An 8 kg battery pack, 240 across, 244 along and 112 high, rides on the floor hatch of a mobile robot and must be kept in place sideways by this part, through bumps of 3 g (235 N), with no more than about 1 mm of play each way, because the floating socket above it takes up no more. From the pack's centre, M4 screws come up through the hatch at 105 across and 60 along, two foam pads of 220 × 24 lie 108 ahead and behind and hold the pack 4 above this part's floor, and a drain at the centre of the hatch must stay open. Pack and tray go up together through an opening of 250 × 258, and 100 sets are built a year.

The pack needs four low walls and a floor for the pads. I fold them from one blank of 2 mm 5052: laser cut, four lips up, anodised.

Inside it measures 242 × 246, which gives the pack 1 mm each way. Outside it is 246 × 250 and passes the opening with 2 mm to spare at each side and 4 at each end. The lips are 20 high and so overlap the raised pack by 14. If the whole 235 N bears at the top of one 230 mm lip, the bend sees 4.5 N m on 153 mm³, or 29 MPa. The lips stop short of the corners, which stay open and need no welding.

A window of 180 × 180 saves weight and keeps the drain free, yet leaves the pads fully supported. Four clinch nuts take the screws; they stand 2 high, under the 4 mm gap below the pack.

CAD program (build123d, mm):

```python
"""Battery tray."""

from build123d import *

THIN = 2
CLINCH = {3: (4.2, 6.3, 1.5), 4: (5.4, 7.9, 2), 5: (6.4, 8.7, 2), 6: (8.75, 11.05, 4.08)}  # hole, body, height
BATTERY = (240, 244, 112)
CRADLE_LIP, CRADLE_PLAY, CRADLE_WINDOW, CRADLE_SCREWS = 20, 1, (180, 180), [(x, y) for x in (-105, 105) for y in (-60, 60)]
HUNG = (Align.CENTER, Align.CENTER, Align.MAX)
CUT = Mode.SUBTRACT
X, Y, Z = Vector(1, 0, 0), Vector(0, 1, 0), Vector(0, 0, 1)


def at(origin, z=Z, x=None):
    """A place: its origin, and where its z and x point."""
    z = Vector(z).normalized()
    return Plane(Vector(origin), x_dir=x or (Y if abs(z.X) > 0.9 else X), z_dir=z).location


def on(points, z, way=Z):
    """Places at the points (x, y) of one level."""
    return [at((x, y, z), way) for x, y in points]


def drill(places, d, depth):
    """Holes that go down the z of each place."""
    with Locations(*places):
        Cylinder(d / 2, depth, align=HUNG, mode=CUT)


def bent(plane, line, t, side=Side.LEFT):
    """The section of a bent sheet: its face runs through the corners of line, the metal lies to one side."""
    with BuildSketch(plane) as section:
        with BuildLine():
            ways = [(Vector(b) - Vector(a)).normalized() for a, b in zip(line, line[1:])]
            sign = 1 if side == Side.LEFT else -1
            normals = [Vector(-w.Y, w.X) * sign for w in ways]
            mitres = [normals[0], *((a + b) / (1 + a.dot(b)) for a, b in zip(normals, normals[1:])), normals[-1]]
            back = [Vector(p) + m * t for p, m in zip(line, mitres)]
            Polyline(*line, *back[::-1], close=True)
        make_face()
        for k, (a, b) in enumerate(zip(ways, ways[1:]), 1):
            inside, outside = (back[k], Vector(line[k]))[::1 if a.cross(b).Z * sign > 0 else -1]
            fillet(section.vertices().sort_by_distance(inside)[0], t)
            fillet(section.vertices().sort_by_distance(outside)[0], 2 * t)
    return section.sketch


def plate(size, radius, t, z=0, mode=Mode.ADD, centre=(0, 0)):
    with BuildSketch(Plane.XY.offset(z)) as outline:
        with Locations(centre):
            RectangleRounded(*size, radius)
    extrude(outline.sketch, t, mode=mode)


a, b = (BATTERY[k] / 2 + CRADLE_PLAY + THIN for k in (0, 1))
with BuildPart() as tray:
    extrude(bent(Plane.XZ, [(-a, CRADLE_LIP), (-a, 0), (a, 0), (a, CRADLE_LIP)], THIN), b - 4 * THIN, both=True)
    extrude(bent(Plane.YZ, [(-b, CRADLE_LIP), (-b, 0), (b, 0), (b, CRADLE_LIP)], THIN), a - 4 * THIN, both=True)
    drill(on(CRADLE_SCREWS, THIN), CLINCH[4][0], THIN)
    plate(CRADLE_WINDOW, 10, THIN, mode=CUT)

result = tray.part
```
